- Task: let a small nylon sensor gear turn freely on an aluminium wall, and keep it from lifting off.
- Heights are from the wall's face.
- Wall: 1.3 mm thick, with a 2.0 mm through hole.
- Gear: 3.0 mm bore from the wall up to 1.7 mm, then a 4.2 mm well. A magnet covers the well at 2.5 mm, fitted after the pin.
- The magnet's field is read from above and mustn't be disturbed.
- Gear speed up to 3,440 rpm, no load but its own weight, no lubrication.
- Access is from the gear's side only.
- 20,000 a year.

With access from one side and 0.8 mm of height above the gear's bore, a headed pin pressed into the wall is the shortest way to hold the gear. Steel so close under the magnet would draw its field, so the pin is brass. C360 turns cleanly in one clamping, and nylon runs on it dry.

- The shank is 2.03 mm, a 0.03 mm press in the 2.0 mm hole, and as long as the wall is thick. Its end is chamfered 0.2 mm.
- The 2.8 mm journal forms a shoulder that stops on the wall, so the press depth sets itself. It leaves 0.2 mm of play in the bore. Surface speed is π × 2.8 mm × 57 turns/s = 0.5 m/s.
- The journal is 1.9 mm long, which gives the gear 0.2 mm of end play.
- The head is 3.8 mm across and 0.4 mm thick. It overlaps the bore, clears the well, and stops 0.2 mm below the magnet.

The model, in build123d:

```python
"""Idler pin."""

from build123d import *

PRESS = 0.03
WALL_T = 1.3
IDLER_SHANK_D, IDLER_JOURNAL_D, IDLER_JOURNAL_L, IDLER_HEAD_D, IDLER_HEAD_T = 2, 2.8, 1.9, 3.8, 0.4


def half_section(*corners):
    """A sketch to revolve about Z, from corners given as (diameter, z)."""
    with BuildSketch(Plane.XZ) as section:
        Polygon(*[(d / 2, z) for d, z in corners], align=None)
    return section.sketch


def rims(part, *circles):
    """The round edges about Z at each (diameter, z)."""
    return [edge for edge in part.edges().filter_by(GeomType.CIRCLE) for d, z in circles
            if abs(2 * edge.radius - d) < 1e-3 and (edge.arc_center - Vector(0, 0, z)).length < 1e-3]


shank, end = IDLER_SHANK_D + PRESS, IDLER_JOURNAL_L + IDLER_HEAD_T
with BuildPart() as pin:
    revolve(half_section((0, -WALL_T), (shank, -WALL_T), (shank, 0), (IDLER_JOURNAL_D, 0), (IDLER_JOURNAL_D, IDLER_JOURNAL_L),
                         (IDLER_HEAD_D, IDLER_JOURNAL_L), (IDLER_HEAD_D, end), (0, end)), Axis.Z)
    chamfer(rims(pin, (shank, -WALL_T)), 0.2)

result = pin.part
```
